Needed: a plain bearing for the slow, heavily loaded pins of a tractor's steering and rear axle. Ten go into each machine, 250 a year.

- The pin is ground to 64.96 mm. It turns ±40° at most.
- The seat is bored to 75.00, 36 deep, in a steel boss of 90 outside diameter. A second one faces it, 876 away from middle to middle of the bearings. On the rear axle's pin two bearings share one such boss, bored through, and stand 135 apart.
- At the lower end of a steering pin the ground brings 7.5 kN sideways, and the pin tilts by 0.0054 as it bends. It must not bind on the edges.
- At the upper end the steering ram, with a 50 mm piston at 80 bar, pushes with 15.7 kN, 62 above the bearing's middle. That brings 17 kN sideways.
- A steel ring, 74 across its face, presses endways on the bearing with 5.2 kN, 13 with shocks.
- Grease comes through the boss's wall, 17 mm from its face. On the rear axle it comes in midway and fills the room between the two bearings.
- 7.3 mm is free between the boss's face and the next part on the upper end.
- Mud and water are near; a seal stands outside.

With slow swings, shocks and grease, a plain bronze bush suits better than rollers, which would dent at one spot. It is turned from cast phosphor bronze tube.

Tilt sets the bore. The bush guides over 40 mm, 34 of barrel and 6 of flange. At 0.0054 the pin needs 0.22 mm of play. I turn the bore to 65.3. The outside is 0.09 over its seat, and pressing in closes the bore by about as much, which leaves 0.25.

Sideways load is about 7.5 kN / (65 x 40) = 3 MPa at the lower end and 17 kN / (65 x 40) = 6.5 MPa at the upper, which greased bronze bears at such slow swings. The flange is 90 across, like the boss, and takes the end load. On the ring's 785 mm² that is 7 MPa, and 17 in a shock.

The 6 mm flange leaves 1.3 mm for a shim and end play at the upper end. A groove 4 wide and 1.1 deep runs round the bore at 17, where a 4 mm hole meets the grease feed. On the rear axle grease reaches the groove along the pin.

CAD program (CadQuery, mm):

```python
"""Column bush. 0.09 tight in its seat. Pressed in, it still leaves the pin 0.25, in which that can tilt as it bends."""

import cadquery as cq

KINGPIN_D = 65
NIPPLE_Z = 17
BUSH_D, BUSH_L, BUSH_FLANGE_D, BUSH_FLANGE_T = 75, 34, 90, 6
GREASE_GROOVE, GREASE_HOLE = (KINGPIN_D + 2.5, 4), 4


def flanged_bush(bore, outer, length, flange, lip, edge):
    """The corners of its section; the flange's inner face lies on z = 0."""
    i, o = bore / 2, outer / 2
    return [(i, edge - lip), (i + edge, -lip), (flange / 2, -lip), (flange / 2, 0), (o, 0), (o, length - edge), (o - edge, length), (i + edge, length), (i, length - edge)]


bore, (groove, width) = KINGPIN_D + 0.3, GREASE_GROOVE

bush = (
    cq.Workplane("XZ")
    .polyline(flanged_bush(bore, BUSH_D + 0.09, BUSH_L, BUSH_FLANGE_D, BUSH_FLANGE_T, 0.8))
    .close()
    .revolve(360, (0, 0, 0), (0, 1, 0))
)
grease_groove = cq.Workplane("XY", origin=(0, 0, NIPPLE_Z - width / 2)).circle(groove / 2).extrude(width)
grease_hole = (
    cq.Workplane("YZ", origin=(BUSH_D / 2 + 0.5, 0, NIPPLE_Z))
    .circle(GREASE_HOLE / 2)
    .extrude(-10.5)
)

result = bush.cut(grease_groove).cut(grease_hole)
```
